Behind each partition of a sideboard, an upright joins the upper and lower rear rails and takes the edges of two back panels. There are two per cabinet, so 400 a year.

Measure x from the post's centre, to the right as seen from behind; y forward from the cabinet's rear plane; z from the post's foot.

The rails are at z = 0 and 719, drilled for 8 × 40 mm dowels at x = ±12, y = 25. The back panels are 6 mm plywood, flush with the rear plane, and meet at x = 0. They are drilled for 3 × 20 mm screws at x = ±9.5, z = 209.5 and 509.5. The partition's 8 mm edge, centred at x = -2, comes from the front and reaches 7.5 mm in from y = 45. The bay fittings on both sides need flat faces at x = ±24.

The post carries about 220 N, from the top and through the partition's glued edge, and the backs brace the case through it. Heated room.

Screws, dowels and a glued panel edge all have to hold here, so the post is solid mahogany with upright grain. It is 48 mm wide and 719 mm long. The backs take up the first 6 mm, which leaves it 39 mm deep.

Each back laps 24 mm onto the post. That gives a wide glue face, and keeps the screws about 9 mm from the panel's edge, three screw diameters. Their pilots are 2.1 mm wide and 15 mm deep, for the 14 mm of screw that passes the plywood.

The partition's groove is 8.2 mm wide and 8 mm deep, routed from end to end in one pass. Two dowel holes in each end, 20.5 mm deep, stop the post from twisting on the rails. The 220 N is a small load for this section. All holes are drilled in a jig.

The part in CadQuery (millimetres):

```python
"""Inner rear post. Here z runs from the floor, so the post's foot is at z = SILL."""

import cadquery as cq

FIT, END_ROOM = 0.2, 0.5  # play across a glued tenon or panel, and at a sawn end
GROOVE = 8
TONGUE_T = 8  # tenons, and panel edges routed to size from sheet of any EN 315 thickness
DOWEL_D = 8
DOWEL_L = 40
SMALL_SCREW = 3  # wood screw diameter
PILOT = {SMALL_SCREW: 2.1}
BACK_PILOT = 15
DRILL_POINT = 0.3  # in diameters
GAP = 2
DRAWER_H, DRAWER_RAIL_H = 151, 33
DRAWER_PITCH = DRAWER_H + 2 * GAP + DRAWER_RAIL_H
DOOR_H = 3 * DRAWER_PITCH + DRAWER_H
INNER_W = 48
POST_D = 45
SILL = 127
HEAD = SILL + DOOR_H + 2 * GAP
MID_Z = (SILL + HEAD) / 2
PARTITION_T = 12
TONGUE_X = (PARTITION_T - TONGUE_T) / 2  # a partition's tongues are flush with its right face, seen from the front
BACK_T, BACK_LAP = 6, 19
REAR_FACE = BACK_T  # how far the rear frame lies inside its corner posts
POST_SCREW_Z = [MID_Z + dz for dz in (-150, 150)]
POST_DOWEL_X, POST_DOWEL_Y = (-12, 12), 25


def about(size, middle=0):
    return middle - size / 2, middle + size / 2


def drill(d, depth):
    """A blind hole that ends in the drill's point, down from the origin."""
    return (
        cq.Workplane("XZ")
        .polyline([(0, 0), (d / 2, 0), (d / 2, -depth), (0, -depth - DRILL_POINT * d)])
        .close()
        .revolve(360, (0, 0, 0), (0, 1, 0))
        .val()
    )


post = cq.Workplane("XY", origin=(0, REAR_FACE, SILL)).box(
    INNER_W, POST_D - REAR_FACE, HEAD - SILL, centered=(True, False, False)
)
groove = cq.Workplane("XY", origin=(-TONGUE_X, POST_D - GROOVE, SILL)).box(
    TONGUE_T + FIT, GROOVE, HEAD - SILL, centered=(True, False, False)
)
post = post.cut(groove)

dowel_hole = drill(DOWEL_D, DOWEL_L / 2 + END_ROOM)
for z, out in (SILL, -1), (HEAD, 1):
    end = cq.Workplane(cq.Plane((0, POST_DOWEL_Y, z), (1, 0, 0), (0, 0, out)))
    post = (
        post.copyWorkplane(end)
        .pushPoints([(x, 0) for x in POST_DOWEL_X])
        .cutEach(lambda loc: dowel_hole.moved(loc), True)
    )

pilot = drill(PILOT[SMALL_SCREW], BACK_PILOT)
post = (
    post.copyWorkplane(cq.Workplane("XZ", origin=(0, REAR_FACE, 0)))
    .pushPoints([(x, z) for x in about(BACK_LAP) for z in POST_SCREW_Z])
    .cutEach(lambda loc: pilot.moved(loc), True)
)

result = post
```
